Two identical plates, one at each end, hold a sampler's X beam above its tray. 400 a year.

Datum: the beam's rail seats, midway between the rails; y back, z up.
- Tray at z -97: M4 screws from below at y -42 and 8; 4 mm dowels, 8 proud, at y -30 and -4
- Beam: square-cornered, rear face y 1, from z -47 to 49, M4 screws at z ±40
- Rear panels on y 23.8: M3 at z -92, -80, -28, 30
- Side sheets, either face: M3 at (-48, -65), (12, 15), (12, -65), (-38, -55)
- A socket nut, 22 over its corners, passes at (-20, -72)
- The carriage may stall against the plate at (17, 0) with 44 N along x

Room: y from -54.8, z up to 53.8. Acid fumes.

The beam needs something to stand on and something to be pulled against, so the plate is an L: a foot 50 high, whose top is a step at z -47, and a post behind the beam up to z 49. The step carries the weight, and the screws only hold. A round relief in the inner corner lets the beam's sharp edge seat.

Thickness follows from the edge threads. An M4 in 8 mm leaves 2 mm of metal each side. The stall is no problem: 44 N, 47 mm above the step, on a post about 21.5 x 8 gives 9 MPa.

A 26 mm window clears the socket's nut. The side threads go right through, so one plate serves both ends. It is milled from 6061 plate on both sides, with the edge holes drilled, tapped and reamed in a jig, and anodised against fumes.

The part in build123d (millimetres):

```python
"""End plate. Dowelled to the tray; the backbone sits on its step"""

from build123d import *

RIGHT = (1, 0, 0)
BACK = (0, 1, 0)
FRONT = (0, -1, 0)
UP = (0, 0, 1)


def grid(xs, ys, zs):
    """Every combination of the given coordinates; each is a number or several."""
    many = lambda v: [v] if isinstance(v, (int, float)) else list(v)
    return [(x, y, z) for x in many(xs) for y in many(ys) for z in many(zs)]


def both(half, middle=0):
    return middle - half, middle + half


PITCH = {2: 0.4, 2.5: 0.45, 3: 0.5, 4: 0.7, 5: 0.8, 6: 1, 8: 1.25}  # ISO metric coarse
STEEL = 1.2
DOWEL_FIT = 0.02
FOOT_HIGH = 5
TRAY_THICK = 28
DECK = FOOT_HIGH + TRAY_THICK
HOUSING_DEEP = 81
HOUSING_Y = 290
X_Y, X_Z = 346, 130
X_FLOOR, X_REAR = DECK - X_Z, HOUSING_Y + HOUSING_DEEP - STEEL - X_Y
BACKBONE_Y, BACKBONE_Z = (-5, 1), (-47, 49)
END_THICK, END_FRONT = 8, -52
END_FOOT_Y, END_FRONT_Z, END_UPPER_Z, END_LOWER_Z = (-42, 8), both(40), (-28, 30), (-92, -80)
END_DOWEL, END_DOWEL_Y, END_DOWEL_PROUD = (4, 20), (-30, -4), 8
END_COVER_YZ, END_PORT_YZ = ((-48, -65), (12, 15)), ((12, 15), (12, -65), (-38, -55))
LINK_YZ = (-20, -72)
LINK_WINDOW = 26


def facing(point, way):
    """A place whose -z points along way: how a screw sits, and how a hole is drilled."""
    return Plane(point, x_dir=BACK if way[0] else RIGHT, z_dir=-Vector(way)).location


def rod(points, way, d, long, mode=Mode.ADD):
    with Locations(*[facing(p, way) for p in points]):
        Cylinder(d / 2, long, align=(Align.CENTER, Align.CENTER, Align.MAX), mode=mode)


def drill(points, way, d, deep):
    rod(points, way, d, deep, Mode.SUBTRACT)


def tap(points, way, size, deep, through=False):
    """A tapped hole; a blind one is drilled three pitches deeper."""
    drill(points, way, size, deep)
    if not through:
        drill(points, way, size - PITCH[size], deep + 3 * PITCH[size])


def outline(corners, mode=Mode.ADD):
    """A polygon through (u, v) or (u, v, corner radius)."""
    with BuildSketch() as shape:
        turning = sum(a[0] * b[1] - a[1] * b[0] for a, b in zip(corners, corners[1:] + corners[:1]))
        Polygon(*[c[:2] for c in corners[:: 1 if turning > 0 else -1]], align=None)
        for c in corners:
            if len(c) == 3:
                fillet(shape.vertices().sort_by_distance((*c[:2], 0))[0], c[2])
    add(shape.sketch, mode=mode)


def across_x(x):
    """Sketch plane with u = y and v = z."""
    return Plane.YZ.offset(x)


face, (step, top) = BACKBONE_Y[1], BACKBONE_Z
with BuildPart() as plate:
    with BuildSketch(across_x(0)):
        outline([(END_FRONT, X_FLOOR), (X_REAR, X_FLOOR), (X_REAR, top), (face, top), (face, step), (END_FRONT, step, 8)])
        with Locations((face - 1.5, step + 1.5)):
            Circle(2.75, mode=Mode.SUBTRACT)
        with Locations(LINK_YZ):  # room for the link socket and its nut
            Circle(LINK_WINDOW / 2, mode=Mode.SUBTRACT)
    extrude(amount=END_THICK / 2, both=True)
    tap(grid(0, END_FOOT_Y, X_FLOOR), UP, 4, 12)
    drill(grid(0, END_DOWEL_Y, X_FLOOR), UP, END_DOWEL[0] + DOWEL_FIT, END_DOWEL_PROUD + 2)
    tap(grid(0, face, END_FRONT_Z), BACK, 4, 12)
    tap(grid(0, X_REAR, END_UPPER_Z + END_LOWER_Z), FRONT, 3, 6)
    tap([(-END_THICK / 2, y, z) for y, z in sorted({*END_COVER_YZ, *END_PORT_YZ})], RIGHT, 3, END_THICK, through=True)

result = plate.part
```
